A ball up to 33.3 mm across sits in the socket of a line insulator, drawn here upside down, and this part keeps it from rising and slipping out when the string goes slack. The seated ball's top is 10.5 mm below the socket's floor and it escapes once that gap shrinks to 3.3 mm; the part works through a slot 10 mm wide and 6.5 high, its top 0.5 below the floor, in a wall that runs from 22.4 to 29.4 mm from the socket's axis, with a recess 25 mm wide on the inside and the ball's entry opposite. A lineman pulls it with a hook or pliers, at 100 N or less, until the ball's 35.5 mm room is clear; it must stay put at both ends, never come off, and last outdoors, 500,000 a year.

One bent spring does the blocking, holding and stopping, so there is nothing to lose from the tower. It is 301 stainless flat wire, 1.5 by 5.5 mm, with all bends in one plane. The inside radii are 3.75 mm, 2.5 times the thickness.

Set on edge, the wire keeps the ball at least 5.5 mm from the floor, 2.2 mm short of escape. The legs run 19 mm past the axis, beyond the ball's edge, so a tilted ball can't push past them.

Home, the wall sits between an eye 13 mm wide, too big for the slot, and a hump that stands 1.5 mm proud of the slot's side. Pulled 41.4 mm, the wall sits between a second hump and the tips, which are spread at 75° and can't follow through. The tips are spread only after the clip is in its slot.

I estimate 70 N to pull the hump through, to be tested.

The part in CadQuery (millimetres):

```python
"""Locking clip."""

import math

import cadquery as cq

SLOT_W = 10
STRIP_T, STRIP_W, STRIP_EDGE, BEND_R = 1.5, 5.5, 0.5, 4.5
NECK_X, NECK_Y, EYE_X, EYE_Y, EYE_END = 27.3, 0.5, 31.3, 7.5, 39.5  # the eye is too wide for the slot
HUMP_X, HUMP_Y, HUMP_RAMP = 19.2, 6, 12  # holds it locked
CATCH_X, CATCH_Y, CATCH_RAMP = -6, 7.5, 5  # holds it pulled
NOSE_X, TIP_L, TIP_SPREAD = -19, 8.5, 75  # the legs reach past the ball before they spread
LEG_Y = (SLOT_W - STRIP_T) / 2


def clip_line(spread):
    """The clip's centre line: a straight leg, the eye to pull by, and a sprung leg. The socket's back wall
    lies between eye and hump when it is locked, and between catch and spread tips when it is pulled."""
    angle = math.radians(spread)
    setback = BEND_R * math.tan(angle / 2)
    tip = setback + TIP_L - BEND_R * angle  # from the bend's sharp corner to the end
    corner_x = NOSE_X - setback
    tip_x, tip_y = corner_x - tip * math.cos(angle), LEG_Y + tip * math.sin(angle)

    points = [cq.Vector(x, y) for x, y in [
        (tip_x, tip_y), (corner_x, LEG_Y),
        (CATCH_X - CATCH_RAMP, LEG_Y), (CATCH_X, CATCH_Y), (CATCH_X + CATCH_RAMP, LEG_Y),
        (HUMP_X - HUMP_RAMP, LEG_Y), (HUMP_X, HUMP_Y), (NECK_X, NECK_Y),
        (EYE_X, EYE_Y), (EYE_END, EYE_Y), (EYE_END, -LEG_Y),
        (corner_x, -LEG_Y), (tip_x, -tip_y),
    ]]

    # every corner is bent to BEND_R
    line = cq.Workplane("XY").moveTo(points[0].x, points[0].y)
    for before, corner, after in zip(points, points[1:], points[2:]):
        back = (before - corner).normalized()
        ahead = (after - corner).normalized()
        reach = BEND_R / math.tan(back.getAngle(ahead) / 2)
        start, end = corner + back * reach, corner + ahead * reach
        line = line.lineTo(start.x, start.y).tangentArcPoint((end.x, end.y), relative=False)
    return line.lineTo(points[-1].x, points[-1].y).wire().val()


spread = TIP_SPREAD

line = clip_line(spread)
section = cq.Sketch().rect(STRIP_W, STRIP_T).vertices().fillet(STRIP_EDGE)
clip = (
    cq.Workplane(cq.Plane(origin=line.startPoint(), xDir=(0, 0, 1), normal=line.tangentAt(0)))
    .placeSketch(section)
    .sweep(line, transition="transformed")
)

result = clip
```
